This is the rear half of a toy robot's right shoulder; a front half meets it on the plane through the shoulder axis. Take x outward from the torso's outer face and z upward. The front half has 4 mm spigots, 1.2 mm high, with 2.3 mm screws at (10.6, 15) and (5.6, -10.5). The shoulder turns in a 16.3 mm hole in the torso's 2.1 mm wall; the torso parts on the same plane, and its halves close round the finished shoulder. At 45° backward it must stop under a rib level with the axis, between x = -4.9 and -1. It grips an 11 mm hub by a 1.5 mm rubber ring at x = 1.2, on an 8.9 mm seat, squeezed by a fifth. It also traps the arm's oval neck, 17.6 x 14.4 mm with a 20.6 x 18 mm flange, at (17, -9), pointing 26° below the axis. A hand may be pulled down with 90 N, 50 mm outboard, or twisted with 0.34 N m. Quantity: 100,000 a year.

Hub and arm have to be gripped, and a cap split through the axis does that simply by closing. The torso's halves then close round the cap's journal in the same way. It is moulded ABS with 1.2 mm walls.

A half journal of 16 mm diameter runs in the torso's hole, and a flange of 9.8 mm radius behind the wall keeps it in. The 90 N pull makes 4.5 N m. Flange and lower cap edge share it about 31 mm apart, so each sees some 145 N. For that most of the cap's inner face is 2.3 mm thick.

Under the flange a lug of 12.6 mm radius spans 45°, from straight down toward the rear, and meets the rib at the end of travel. At 0.34 N m it presses with about 30 N.

An 11.24 mm bore leaves 1.17 mm for the 1.5 mm ring, a squeeze of 22%. The arm's neck lies in a 2.4 mm wall. Screw heads sink into 4.7 mm wells.

The part in build123d (millimetres):

```python
"""Right cap rear. Drawn as a left one with x outward, then mirrored: in the result outward is -x. The rear is +y."""

import functools
import math
from bisect import bisect
from itertools import accumulate
from build123d import *

WALL = 1.2
DRAFT = 1  # degrees, on walls
PIN_DRAFT = 0.6  # degrees, on ribs, bosses and bores
BLEND = 0.6
SEAM = Plane.XZ  # where torso, head, arms and caps part
FRONT, REAR = 1, -1
LEG_SEAM = Plane.YZ  # square to the shoulder's axis; the lug's sector is drawn on it
LEFT, RIGHT = 1, -1
BEARING_T = 2.3
PILOT_D = 1.8
CLEAR_D = 2.5
BOSS_D, SPIGOT_D, SPIGOT_H = 4.8, 4, 1.2
WELL_D, WELL_BORE, WELL_SEAT = 7.2, 4.7, 2.8
SEAT_PLAY = 0.1
CAP_FACE_TILT = 26
CAP = [(0.4, 0, 0, 22.8, 22.3), (5, 0.3, 7, 24.4, 23.2), (10, 0.2, 15, 24.3, 22.8), (14.5, -0.5, 22, 22.5, 21), (17, -1.2, CAP_FACE_TILT, 19.6, 18)]  # x, z, tilt, half height, depth
CAP_PAD, CAP_PAD_PROUD = [(4, 33), (4, -1, 6.4), (17.5, -1, 6.4), (25.5, 33)], 1.6
CAP_RIDGE = (17.6, 16, 1)  # half height, depth, proud
SOCKET_DOWN, SOCKET, SOCKET_H = 7, [(13.5, 12.8), (11.6, 10.6)], 3.4  # the boss from which the arm comes
SOCKET_TAB, SOCKET_TAB_DEPTH = [(0.5, 13.3), (2.9, 13.3), (2.9, 16.6), (0.5, 16.6)], 11  # low on its front: out from the cap's face, down it
ARM_NECK, ARM_FLANGE, NECK_WALL = (8.8, 7.2), (10.3, 9), 2.4  # ovals that the cap closes round, and the wall of both there
CAP_TIES = [((1, 9.4), (20, 3.7), 1), ((1, -17.1), (7.6, -17.5), 1.5)]  # ends and thickness of the ribs that tie the arm's socket to the trunnion's wall
CAP_SCREWS = {(10.6, 15): None, (5.6, -10.5): 180}
TRUNNION_D, TRUNNION_FLANGE_R, TRUNNION_FLANGE_X = 16, 9.8, (-4.9, -2.5)  # on the cap, trapped between the torso's halves
LUG_R = 12.6
LUG_HALF = 45
HUB_D = 11
HUB_END = 4.2
HUB_PLAY = 0.24


def slope(degrees):
    return math.tan(math.radians(degrees))


def oblong(u0, u1, v0, v1, radius=0):
    return [(u0, v0, radius), (u1, v0, radius), (u1, v1, radius), (u0, v1, radius)]


def outline(corners, grow=0):
    """The closed wire through the corners, moved outward by grow."""
    points = [Vector(*c[:2]) for c in corners]
    way = math.copysign(1, sum(a.cross(b).Z for a, b in zip(points, points[1:] + points[:1])))
    bends = []
    for k, point in enumerate(points):
        a, b = (point - points[k - 1]).normalized(), (points[(k + 1) % len(points)] - point).normalized()
        turn = way * math.atan2(a.cross(b).Z, a.dot(b))
        point += Vector(a.Y + b.Y, -a.X - b.X) * (way * grow / (1 + a.dot(b)))
        radius = max(corners[k][2] + math.copysign(1, turn) * grow, 0.2) if corners[k][2:] and corners[k][2] else 0
        run = radius * math.tan(abs(turn) / 2)
        bends.append((point - a * run, a, point + b * run, radius))
    edges = []
    for (start, heading, end, radius), after in zip(bends, bends[1:] + bends[:1]):
        edges += [Edge.make_tangent_arc(start, heading, end)] if radius else []
        edges.append(Edge.make_line(end, after[0]))
    return Wire(edges)


def prism(corners, plane, start, end, draft=DRAFT, grow=0):
    """An outline drawn from start to end along the plane's normal, narrowing by the draft (widening, if that is negative)."""
    shrink = abs(end - start) * slope(draft)
    return Solid.make_loft([plane.offset(w) * outline(corners, g) for w, g in ((start, grow), (end, grow - shrink))], ruled=True)


def turned(profile, origin, axis, seam=None):
    """A solid of revolution from (distance along the axis, radius) pairs."""
    axis = Vector(axis).normalized()
    out = Vector(seam) if seam else Plane(origin, z_dir=axis).x_dir
    rim = [(profile[0][0], 0), *profile, (profile[-1][0], 0)]
    face = Face(Wire.make_polygon([Vector(origin) + axis * s + out * r for s, r in rim]))
    return Solid.revolve(face, 360, Axis(origin, axis))


def post(plane, at, diameter, start, end, draft=PIN_DRAFT):
    """A round post or hole along the plane's normal: of this diameter at start, narrowing by the draft toward end."""
    return turned([(start, diameter / 2), (end, diameter / 2 - abs(end - start) * slope(draft))], plane.from_local_coords(at), plane.z_dir)


def arch(plane, side, up, u0, u1, high, full, sunk):
    """One section of a half shell: a superellipse that stands on the seam, leaning in by the draft."""
    middle, half, high = (u0 + u1) / 2, (u1 - u0) / 2, high + sunk
    lean = min(slope(1.5) * high, half / 2)
    fine = []
    for k in range(241):
        across, rise = math.cos(k * math.pi / 240), abs(math.sin(k * math.pi / 240)) ** (2 / full) if 0 < k < 240 else 0
        fine.append((middle + (half - lean * rise) * math.copysign(abs(across) ** (2 / full), across), up, side * (high * rise - sunk)))
    run = [0, *accumulate(map(math.dist, fine, fine[1:]))]
    spots = [(bisect(run, s := run[-1] * k / 12) - 1, s) for k in range(1, 12)]
    points = [fine[0], *(Vector(fine[i]) + (Vector(fine[i + 1]) - fine[i]) * ((s - run[i]) / (run[i + 1] - run[i])) for i, s in spots), fine[-1]]
    ways = [Vector(-lean, 0, side * way * high).normalized() * (run[-1] / 12) for way in (1, -1)]
    return plane * Edge.make_spline(points, ways, parameters=list(range(13)), scale=False)


def within(solid, corners, plane, side, grow=0, draft=DRAFT):
    """The part of a half form that lies inside an outline, seen along the pull."""
    return solid & prism(corners, plane, -3 * side, 42 * side, draft, grow + 3 * slope(draft))


def depth_at(solid, plane, side, at):
    """How far the surface of a half form stands from the seam at this spot."""
    hits = solid.find_intersection_points(Axis(plane.from_local_coords(at), plane.z_dir * side))
    return max(side * plane.to_local_coords(point).Z for point, _ in hits)


def facing(plane, side):
    """The seam, with its normal toward one half."""
    return plane if side > 0 else -plane


def oval(plane, half_height, depth):
    return Wire([Edge.make_ellipse(half_height, depth, plane)])


def stadium(a, b, width):
    """The outline of a slot from a to b."""
    along = (Vector(*b) - Vector(*a)).normalized() * (width / 2)
    across = Vector(along.Y, -along.X)
    return [(p.X, p.Y, width * 0.4) for p in (Vector(*a) - along + across, Vector(*b) + along + across, Vector(*b) + along - across, Vector(*a) - along - across)]


def bosses(plane, side, spots, diameter=BOSS_D):
    """Posts from the seam to the wall, and their webs; the room that they are taken from trims them."""
    posts = [post(plane, at, diameter - 0.05, -3 * side, 45 * side, -PIN_DRAFT) for at in spots]
    webs = [[Vector(*at) + Vector(u, v).rotate(Axis.Z, angle) for u, v, _ in oblong(0, 9, 0.3 - diameter / 2, diameter / 2 - 0.3)] for at, angle in spots.items() if angle is not None]
    return posts + [prism([(p.X, p.Y) for p in corners], plane, -3 * side, 45 * side, -PIN_DRAFT) for corners in webs]


def spigots(plane, side, spots):
    return [turned([(-SPIGOT_H, SPIGOT_D / 2 - 0.3), (0.3 - SPIGOT_H, SPIGOT_D / 2), (0.5, SPIGOT_D / 2)], plane.from_local_coords(at), plane.z_dir * side) for at in spots]


def pilot(plane, at, mouth, floor):
    """The hole for a tapping screw, with a lead-in."""
    deep, r = abs(floor - mouth), PILOT_D / 2 + 0.03
    return turned([(-0.1, r + 0.35), (0.3, r), (deep, r - deep * slope(PIN_DRAFT))], plane.offset(mouth).from_local_coords(at), plane.z_dir * (floor - mouth))


def pilots(plane, side, spots, skin):
    """Holes for tapping screws, cored down toward the wall."""
    return [pilot(plane, at, -SPIGOT_H * side, min(depth_at(skin, plane, side, at) - 2, 16) * side) for at in spots]


def seat_levels(play):
    """Depth and radius of a spigot's seat, from its lead-in to its floor."""
    r = (SPIGOT_D + play) / 2
    return [(-0.1, r + 0.3), (0.2, r), (SPIGOT_H + 0.03, r)]


def well_levels(hole):
    """From that floor: the screw's hole, and the well for its head."""
    return [(SPIGOT_H + 0.03, hole / 2), (WELL_SEAT, hole / 2), (WELL_SEAT, WELL_BORE / 2), (45, WELL_BORE / 2 + 42 * slope(PIN_DRAFT))]


def wells(plane, side, spots, play=SEAT_PLAY, hole=CLEAR_D):
    return [turned(seat_levels(play) + well_levels(hole), plane.from_local_coords(at), plane.z_dir * side) for at in spots]


def sharp_edges(solid, longer):
    """The outside edges of more than this length, between faces that are wide enough to take a blend."""
    sides = {}
    for face in solid.faces().filter_by(lambda face: face.area > BLEND * face.outer_wire().length):
        for edge in face.edges().filter_by(lambda edge: edge.length > longer):
            sides.setdefault(edge, []).append((face.normal_at(edge @ 0.5), edge % 0.5))
    return ShapeList(edge for edge, ((normal, along), *others) in sides.items() if others and normal.cross(others[0][0]).dot(along) > 0.5)


def cap_face(out=0, down=0):
    """The slanted outer face of the left cap: x runs up it, z outward."""
    tilt = math.radians(CAP_FACE_TILT)
    up, normal = Vector(math.sin(tilt), 0, math.cos(tilt)), Vector(math.cos(tilt), 0, -math.sin(tilt))
    return Plane(Vector(CAP[-1][0], 0, CAP[-1][1]) + normal * out - up * down, x_dir=up, z_dir=normal)


def cap_oval(*levels):
    """A solid through ovals on the cap's face: (out, down, half height, depth)."""
    return Solid.make_loft([oval(cap_face(out, down), *size) for out, down, *size in levels], ruled=True)


def face_slab(out0, out1, side):
    """What lies between two levels of the cap's face, with draft on both."""
    corners = [cap_face(out, down).origin for out, down in ((out0, -40), (out0, 70), (out1, 70), (out1, -40))]
    return prism([(p.X, p.Z) for p in corners], SEAM, -2 * side, 25 * side, PIN_DRAFT, 2 * slope(PIN_DRAFT))


def cap_dome(side, grow):
    wires = []
    first, last = CAP[0], CAP[-1]
    for x, z, tilt, half_height, depth in (first[0] - 3, *first[1:3], first[3] - 1.4, first[4] - 0.8), *CAP[1:-1], (last[0] + 1, *last[1:3], last[3] - 1.3, last[4] - 1.3):
        rib = Pos(x, 0, z) * Rot(0, tilt - 90, 0) * arch(SEAM, side, 0, -half_height - grow - min(grow, 0), half_height + grow, depth + grow, 2, 0.7 + abs(grow - 4) / 10)
        wires.append(Wire([rib, Edge.make_line(rib @ 1, rib @ 0)]))
    return Solid.make_loft(wires)


def cap_outline():
    """Seen from the front: the face toward the torso and the slanted outer face."""
    top, bottom = (cap_face(down=d).origin for d in (-34, 28))
    return [(CAP[0][0], top.Z), (CAP[0][0], bottom.Z), (bottom.X, bottom.Z), (top.X, top.Z)]


def cap_form(side, grow):
    (high0, deep0), (high1, deep1) = SOCKET
    with BuildPart() as form:
        add(within(cap_dome(side, grow), cap_outline(), SEAM, side, grow, PIN_DRAFT))
        if grow:  # the socket is hollow only where the arm's flange lies
            add(cap_oval(*[(out, SOCKET_DOWN, *(r + gap for r in ARM_FLANGE)) for out, gap in ((-4, 0.3), (SOCKET_H, 0.2))]) & face_slab(-3, SOCKET_H - NECK_WALL, side))
        else:
            add(cap_oval((-2, SOCKET_DOWN - 2.3, high0 + 1, deep0 + 1.2), (SOCKET_H + 0.5, SOCKET_DOWN + 0.2, high1 - 0.3, deep1 - 0.3)) & face_slab(-3, SOCKET_H, side))
    return form.part


def cap_notches():
    """The seats of the hub and of the arm's neck."""
    return [turned([(x, (HUB_D + HUB_PLAY) / 2) for x in (TRUNNION_FLANGE_X[0] - 1, HUB_END)], (0, 0, 0), (1, 0, 0), (0, 0, 1)),
            cap_oval(*[(out, SOCKET_DOWN, ARM_NECK[0] + 0.04, ARM_NECK[1] + 0.04) for out in (SOCKET_H - NECK_WALL - 0.5, SOCKET_H + 2)])]


def cap_pad(side, grow):
    return within(within(cap_dome(side, CAP_PAD_PROUD + grow), CAP_PAD, SEAM, side, grow), cap_outline(), SEAM, side, grow - 1.2)


def trunnion(side):
    """The journal on which an arm turns in the torso, with its flange and lug. Pull and twist on the arm pass here, not through the hub."""
    inner, outer = TRUNNION_FLANGE_X
    lug = turned([(inner - 1, LUG_R), (outer - 0.5, LUG_R), (outer + 1, LUG_R - 1.5)], (0, 0, 0), (1, 0, 0), (0, 0, 1)) & prism([(0, 0), *((hand * 20 * slope(LUG_HALF), -20) for hand in (LEFT, RIGHT))], LEG_SEAM, inner - 2, outer + 2, 0)
    flange = turned([(inner - 1, TRUNNION_FLANGE_R), (outer - 0.6, TRUNNION_FLANGE_R), (outer + 1, TRUNNION_FLANGE_R - 1.2)], (0, 0, 0), (1, 0, 0), (0, side, 0)) + lug
    return (flange & prism(oblong(inner, outer, -20, 20), SEAM, -side, 20 * side, PIN_DRAFT)) + turned([(outer - 1, TRUNNION_D / 2), (CAP[0][0] + 1, TRUNNION_D / 2)], (0, 0, 0), (1, 0, 0), (0, side, 0))


@functools.cache
def cap_half(side):
    high, deep, proud = CAP_RIDGE
    with BuildPart() as skin:
        add(cap_form(side, 0))
        add(cap_pad(side, 0))
        add(trunnion(side))
        add(cap_oval((-1, 0, high + 0.6, deep + 0.6), (proud + 0.3, 0, high - 2.8, deep - 2.8)) & face_slab(-2, proud, side))
        if side == FRONT:
            add(prism([(p.X, p.Z) for p in (cap_face(*corner).origin for corner in SOCKET_TAB)], SEAM, 5, SOCKET_TAB_DEPTH))
        split(bisect_by=facing(SEAM, side))
    with BuildPart() as room:
        add(cap_form(side, -WALL))
        add(cap_pad(side, -WALL - 0.1))
        ribs = oblong(-1, CAP[0][0] + BEARING_T, -30, CAP_TIES[0][0][1] - 0.5), *(stadium(*tie) for tie in CAP_TIES)
        add([prism(corners, SEAM, -3 * side, 30 * side, -PIN_DRAFT, -3 * slope(PIN_DRAFT)) for corners in ribs], mode=Mode.SUBTRACT)
        add(prism(oblong(-1, 8, -30, CAP_TIES[1][1][1]), SEAM, 6 * side, 30 * side, -PIN_DRAFT), mode=Mode.SUBTRACT)  # a blunt floor for the pocket under the lower rib
        add(bosses(SEAM, side, CAP_SCREWS, BOSS_D if side == FRONT else WELL_D), mode=Mode.SUBTRACT)
        free = lambda at: -side * at.Y > 1 and cap_face().to_local_coords(at).Z < 0  # the seat of the arm's flange stays square
        fillet([edge for edge in sharp_edges(room.part, 16) if free(edge @ 0.5)], BLEND)
    with BuildPart() as shell:
        add(skin.part)
        add(room.part, mode=Mode.SUBTRACT)
        if side == FRONT:
            add(spigots(SEAM, side, CAP_SCREWS))
        add(cap_notches() + (pilots(SEAM, side, CAP_SCREWS, skin.part) if side == FRONT else wells(SEAM, side, CAP_SCREWS)), mode=Mode.SUBTRACT)
    return shell.part


shape = cap_half(REAR)

with BuildPart() as piece:
    add(shape)
    mirror(about=Plane.YZ, mode=Mode.REPLACE)

result = piece.part
```
